Something must hold a small solar cell in its plastic tray, and a child has to be able to fit it.

- Cell: 31.4 x 26 mm, 2.1 g, a fibreglass board with a flat underside.
- Gap between the cell's underside and the tray's floor: 0.5 mm.
- The floor is pierced in its middle and near its edges. On each side of the centre line one clear strip remains, 26 mm long and 5.7 mm wide, from 3.8 to 9.5 mm off the centre.
- Nothing else holds the cell down. The panel may stand upright or be turned over, in full sun.
- No liquid glue and no tools.
- Each panel has two such strips, so 600,000 pieces a year.

Double-sided foam tape sticks to board and tray at once, fills the 0.5 mm gap and gives way to a slightly warped board. Liquid glue is ruled out, and clips over the cell's edge would shade it.

The pad is 20 x 5 x 0.5 mm. In a strip 5.7 wide that leaves 0.7 mm in all for a child's placing error. The length stays 6 mm short of the strip for the same reason.

The load is small: the cell weighs 0.02 N, and two pads offer 200 mm², so the adhesive carries about 0.1 kPa. How well it holds in hot sun is still to be tested.

A steel-rule die cuts the pads from tape. The corners are rounded to 0.5 mm, so that they do not lift when the backing is peeled off.

CAD program (CadQuery, mm):

```python
"""Foam pad."""

import cadquery as cq

PAD_L = 20
PAD_W = 5
PAD_T = 0.5
PAD_R = 0.5

result = (
    cq.Workplane("XY")
    .box(PAD_L, PAD_W, PAD_T, centered=(True, True, False))
    .edges("|Z")
    .fillet(PAD_R)
)
```
